This plate closes one end of a radiator core and holds a coolant tank on it against 2 bar, which lifts the tank with 7.7 kN. From the centre of the core's end face, 80 tubes of 2 x 40 mm (noses R0.8) stand at a 9 mm pitch and end at height 10; at ±364.5 mm a 2 x 34 mm tongue ends at 8.5. Fins between the tubes reach height 3.5. The tank's foot is a ring of 749.8 x 58.8 mm outside and 739.2 x 48.2 inside, lying between heights 5.1 and 9 on a rubber ring 4.2 wide that is pressed to 2.6 high. The foot has an outer ledge 4 mm wide, crossed on each long side by 46 ribs, one every 15.75 mm and centred as a row on the core, with gaps of about 13 mm between them. The surrounding frame leaves 768 x 74 mm. Needed: 40,000 a year.

One pressing has to seal 82 joints by braze and one by rubber. It is stamped from 2.5 mm clad 3003 aluminium: blanked, drawn, beaded, trimmed to its tabs and pierced.

A raised deck of 738.5 x 47.5 holds the tubes, and a groove 6 wide round it takes the rubber and the foot. Brazing leaves the metal soft, with a yield near 40 MPa. As a clamped strip the deck sees 0.2 x 47.5²/(2 x 2.5²) = 36 MPa, so the margin is thin and needs a pressure test.

Beads 1.2 deep between the slots leave a collar round each tube and a funnel beneath it to guide the tube in. The slots are 0.05 larger all round for the braze.

Ninety-four tabs, 11 wide, stand upright until the tank is in. They are then folded on a 1.25 radius over the ledge, one in each gap and two at each end. On average each carries 7,700/94 = 82 N of lift.

The model, in CadQuery:

```python
"""Header. A grooved tray whose tabs are drawn in against the tank's foot and folded over it, one between each two ribs."""

import math
import cadquery as cq

TUBES = 80
TUBE_PITCH = 9
CORE_D = 40
TUBE_T = 2
TUBE_R = 0.8  # each round nose is rolled as two bends
SIDE_T = 2
TONGUE_W = 34
RIM_H = 11.5
HEADER_T, HEADER_R = 2.5, 1.25  # thick enough for 2 bar as it comes soft from the furnace
DECK_L, DECK_W, DECK_R, DECK_H = 738.5, 47.5, 6, 7.6  # the raised field that holds the tubes
GROOVE, FOOT_PLAY = 6, 0.35  # the crimp takes up this play
SLOT_PLAY = 0.05  # braze gap round a tube and a tongue
FUNNEL_W, FUNNEL_L, FUNNEL_H, FUNNEL_ANGLE = 5.5, 37, 1.2, 34  # beads between the slots leave a collar round each, and a funnel under it
TAB_W, TAB_REACH, TAB_R, END_TABS = 11, 3.9, 1.25, 2
RIBS = 46
RIB_PITCH = 15.75
CORE_W = (TUBES + 1) * TUBE_PITCH - TUBE_T
FOOT_TOP = RIM_H - HEADER_T
FOLD_Z = FOOT_TOP - TAB_R
TUBE_X = [(k - (TUBES - 1) / 2) * TUBE_PITCH for k in range(TUBES)]
FIN_X = [(k - TUBES / 2) * TUBE_PITCH for k in range(TUBES + 1)]
SLOTS = [(x, TUBE_T, CORE_D, TUBE_R) for x in TUBE_X] + [(way * (CORE_W + SIDE_T) / 2, SIDE_T, TONGUE_W, SLOT_PLAY) for way in (-1, 1)]
RIB_X = [(k - (RIBS - 1) / 2) * RIB_PITCH for k in range(RIBS)]
CELL_X = [x + RIB_PITCH / 2 for x in RIB_X[:-1]]


def tan(degrees):
    return math.tan(math.radians(degrees))


def rounded_block(length, width, radius, height, z=0):
    """A block with rounded upright edges, standing on z."""
    return cq.Workplane("XY", origin=(0, 0, z)).rect(length, width).extrude(height).edges("|Z").fillet(radius)


def tray(grow, top):
    """All that lies on the tank's side of the header's upper face (grow = 0) or its lower face (grow = HEADER_T)."""
    out, deck_h = GROOVE + grow, DECK_H - grow
    deck = (
        rounded_block(DECK_L - 2 * grow, DECK_W - 2 * grow, DECK_R - grow, deck_h)
        .faces(">Z").edges().fillet(HEADER_R + HEADER_T - grow)
    )
    return (
        rounded_block(DECK_L + 2 * out, DECK_W + 2 * out, DECK_R + out, top - HEADER_T + grow, HEADER_T - grow)
        .cut(deck)
        .faces("<Z").edges().fillet(HEADER_R + grow)
    )


def beads(grow):
    """The beads between the slots, sunk from the deck's upper face (grow = 0) or standing on its lower face (grow = HEADER_T)."""
    wider = grow * tan(FUNNEL_ANGLE / 2)
    z = DECK_H - grow

    def ridge(plane, width):
        half = width / 2 + wider
        foot = half - FUNNEL_H / tan(FUNNEL_ANGLE)
        return (
            cq.Workplane(plane).workplane(offset=-FUNNEL_L)
            .polyline([
                (-foot, z - FUNNEL_H), (foot, z - FUNNEL_H), (half, z),
                (half, z + FUNNEL_H), (-half, z + FUNNEL_H), (-half, z),
            ])
            .close()
            .extrude(2 * FUNNEL_L)
        )

    bead = ridge("XZ", FUNNEL_W).intersect(ridge("YZ", FUNNEL_L))  # the die's small radii are left out
    return cq.Workplane("XY").newObject([bead.val().moved(cq.Location((x, 0, 0))) for x in FIN_X])


crimped = True

flat = TAB_REACH - FOOT_PLAY - TAB_R
tab = cq.Workplane("YZ").workplane(offset=-TAB_W / 2)
if crimped:
    bend_y = -FOOT_PLAY - TAB_R
    outer_r = TAB_R + HEADER_T
    c45 = math.sqrt(0.5)
    tab = (
        tab.moveTo(-FOOT_PLAY, 0)
        .lineTo(bend_y + outer_r, 0)
        .threePointArc((bend_y + outer_r * c45, outer_r * c45), (bend_y, outer_r))
        .lineTo(bend_y - flat, outer_r)
        .lineTo(bend_y - flat, TAB_R)
        .lineTo(bend_y, TAB_R)
        .threePointArc((bend_y + TAB_R * c45, TAB_R * c45), (-FOOT_PLAY, 0))
        .close()
    )
else:
    tab = tab.rect(HEADER_T, (TAB_R + HEADER_T / 2) * math.pi / 2 + flat, centered=False)
tab = tab.extrude(TAB_W)

side = [cq.Location((x, DECK_W / 2 + GROOVE, FOLD_Z)) for x in CELL_X]
end = [
    cq.Location((DECK_L / 2 + GROOVE, (k - (END_TABS - 1) / 2) * RIB_PITCH, FOLD_Z), (0, 0, 1), -90)
    for k in range(END_TABS)
]
turns = [cq.Location((0, 0, 0), (0, 0, 1), angle) for angle in (0, 180)]
tabs = cq.Workplane("XY").newObject([tab.val().moved(turn * place) for turn in turns for place in side + end])

slots = cq.Workplane("XY").newObject([
    rounded_block(thick + 2 * SLOT_PLAY, wide + 2 * SLOT_PLAY, r + SLOT_PLAY, DECK_H).val().moved(cq.Location((x, 0, 0)))
    for x, thick, wide, r in SLOTS
])

header = (
    tray(HEADER_T, FOLD_Z)
    .cut(tray(0, RIM_H))
    .union(tabs)
    .union(beads(HEADER_T))
    .cut(beads(0))
    .cut(slots)
)

result = header
```
